This part closes one end of a vacuum capacitor and is its terminal. Take z = 0 at the terminal face, with z running into the vacuum.

- Terminal plate at z = 0: six M4 screws on a 65 mm circle, reaching 7 mm in.
- Alumina tube: end face at z = 29, flat from 114.5 to 124 mm diameter, with a ground register of 113.5 mm, 2.5 mm deep. The joint must be vacuum tight and must not crack the tube.
- Electrode support: 105.98 mm disc, underside at z = 17.5, centred on the alumina tube.
- Exhaust tube: 24.94 mm flange, underside at z = 17, with an 8 mm tube towards the terminal.
- Tube cover: M18 x 1 male end, 4 mm long, seated at z = 12.5. It is 24 mm across and must stay behind z = 0.
- Carries 182 A at 13.56 MHz, stands 1 bar of air and a 450 °C bake.
- 2,000 a year.

Oxygen-free copper carries the current and suits both vacuum and brazing. The trouble is the alumina, which grows far less with heat. The lip is therefore 112.5 mm, with 1 mm of play when cold, and just fills the register at a braze heat of 780 °C. Behind it the skirt is only 1.2 mm thick, so it yields on cooling and spares the ceramic. A 1 mm foot, 124 mm across, lies on the ground face.

The floor is 6 mm thick, with a 1 mm recess that centres the support. The terminal ring is 73 mm outside and 57 mm inside, leaving 2 mm of copper on each side of the M4 holes and room for the cover. Those holes are blind, drilled 9.4 mm deep, so none reaches the vacuum.

Cut from solid bar, this 0.7 kg part would start at 3.3 kg. A forged blank is turned instead, then drilled and tapped. Its outside is silvered once the capacitor is sealed.

The model, in OpenSCAD:

```openscad
// Fixed collar.

$fn = 96;

EDGE = 0.3;  // broken edges and lead-ins
SEAT = 1;  // depth of a centring recess
COLLAR_D = 113;
COLLAR_H = 16.5;
COLLAR_R = 1;
FOOT_D = 124;
FOOT_T = 1;
FOOT_R = 2;
SKIRT_BORE = 110.6;  // the thin skirt yields to the ceramic
COLLAR_FLOOR = 6;
LIP_D = 112.5;
LIP_H = 2;
RING_D = 73;
RING_BORE = 57;
RING_H = 12.5;
RING_EDGE = 0.5;
MOUNT_PCD = 65;  // terminal faces: ISO 261 M4
MOUNT_N = 6;
MOUNT_M = 4;
MOUNT_DEPTH = 8;
COVER_M = 18;
EXHAUST_FLANGE_D = 25;
EXHAUST_SEAT = 0.5;
PITCH = 0.7;  // ISO 261 coarse, M4
SUPPORT_D = 106;
S_SUPPORT = RING_H + COLLAR_FLOOR - SEAT;
S_EXHAUST = S_SUPPORT - EXHAUST_SEAT;
S_CERAMIC = RING_H + COLLAR_H;

foot = S_CERAMIC - FOOT_T;
floor_z = RING_H + COLLAR_FLOOR;
top = S_CERAMIC + LIP_H;
eps = 0.01;

// The tap drill goes two pitches past the thread.
function core_depth(thread) = thread + 2 * PITCH;

// Points of an arc about (x, z), from angle a0 to a1.
function arc(x, z, r, a0, a1, n = 16) =
    [for (i = [0:n]) let (a = a0 + (a1 - a0) * i / n) [x + r * cos(a), z + r * sin(a)]];

module tapped(m, thread) {
    translate([0, 0, -eps]) cylinder(d = m, h = thread + eps);
    translate([0, 0, -eps]) cylinder(d = m - PITCH, h = core_depth(thread) + eps);
}

module profile() {
    polygon(concat(
        // ring, outside
        [[RING_BORE / 2 + RING_EDGE, 0],
         [RING_D / 2 - RING_EDGE, 0],
         [RING_D / 2, RING_EDGE]],
        arc(RING_D / 2 + COLLAR_R, RING_H - COLLAR_R, COLLAR_R, 180, 90),
        // collar, foot and lip
        arc(COLLAR_D / 2 - COLLAR_R, RING_H + COLLAR_R, COLLAR_R, -90, 0),
        arc(COLLAR_D / 2 + FOOT_R, foot - FOOT_R, FOOT_R, 180, 90),
        [[FOOT_D / 2, foot],
         [FOOT_D / 2, S_CERAMIC],
         [LIP_D / 2, S_CERAMIC],
         [LIP_D / 2, top - EDGE],
         [LIP_D / 2 - EDGE, top],
         [SKIRT_BORE / 2, top]],
        // skirt bore and the recesses in the floor
        arc(SKIRT_BORE / 2 - COLLAR_R, floor_z + COLLAR_R, COLLAR_R, 0, -90),
        [[SUPPORT_D / 2, floor_z],
         [SUPPORT_D / 2, S_SUPPORT],
         [EXHAUST_FLANGE_D / 2, S_SUPPORT],
         [EXHAUST_FLANGE_D / 2, S_EXHAUST],
         [COVER_M / 2, S_EXHAUST],
         [COVER_M / 2, RING_H]],
        // ring bore
        arc(RING_BORE / 2 - COLLAR_R, RING_H - COLLAR_R, COLLAR_R, 90, 0),
        [[RING_BORE / 2, RING_EDGE]]
    ));
}

difference() {
    rotate_extrude($fn = 360) profile();
    for (i = [0:MOUNT_N - 1])
        rotate([0, 0, i * 360 / MOUNT_N])
            translate([MOUNT_PCD / 2, 0, 0])
                tapped(MOUNT_M, MOUNT_DEPTH);
}
```
